A soft safety edge runs round the foot of our robot and needs something firm behind it. Two alike rails do this, one for each end, so 400 a year.

Heights are from the floor, x and y from the robot's centre. The steel base plate is 422 wide (x), 514 long (y) and 4 thick, with its underside at 36. Its corners are cut away for castors, so its edge is there only for |y| under 135 on the sides and |x| under 89 at the ends. The castors sweep circles of 58 mm radius about (±150, ±196).

The foam clips onto a 3 mm flange, hooks 6 mm down behind its top edge, and fills the heights from 34 to 57. A cover starts at 58. Knocks reach 200 N anywhere, also at the open corners.

Flat bar of 20 × 3 mm is already the flange that the foam wants, so nothing needs machining. It is bent the easy way into a U with two corners of 54 mm inside radius. The bar is mild steel, so that it can be welded to the base plate's edge.

The rail stands from 34 to 54 above the floor, which leaves 3 mm for the foam to fold over its top. The two halves meet at the middle of the sides with a 1 mm gap, which takes up the scatter of the bends.

The corners are the weak place, as no plate stands behind them. The weld ends there are 172 mm apart in a straight line. As a beam fixed at both ends, 200 × 172/8 = 4.3 Nm on 30 mm³ gives 144 MPa, under the steel's 235. The sides pass the castors' sweep with 3 mm to spare.

The model, in build123d:

```python
"""Bumper rail."""

from functools import cache
from build123d import *

WIDTH = 438
LENGTH = 530
CORNER = 62
BUMPER_RAIL = (3, 20)
BUMPER_SEAM = 1
BASE_INSET = 8
CUT = Mode.SUBTRACT


def slab(w, l, r, z0, z1, at=(0, 0), mode=Mode.ADD, plane=Plane.XY):
    with BuildSketch(plane.offset(z0)) as plan:
        with Locations(at):
            RectangleRounded(w, l, r) if r else Rectangle(w, l)
    extrude(plan.sketch, amount=z1 - z0, dir=plane.z_dir, mode=mode)


def inset_plan(inset):
    return WIDTH - 2 * inset, LENGTH - 2 * inset, CORNER - inset


@cache
def make_bumper_rail():
    """Flat bar, bent to a U and welded round the base plate's rim: the bumper's foam is squeezed against it.
    z = 0 is the rail's underside, 34 above the floor; x and y are from the robot's centre."""
    t, h = BUMPER_RAIL
    with BuildPart() as rail:
        slab(*inset_plan(BASE_INSET - t), 0, h)
        slab(*inset_plan(BASE_INSET), 0, h, mode=CUT)
        slab(WIDTH, LENGTH, 0, 0, h, at=(0, (LENGTH - BUMPER_SEAM) / 2), mode=CUT)
    return rail.part


result = make_bumper_rail()
```
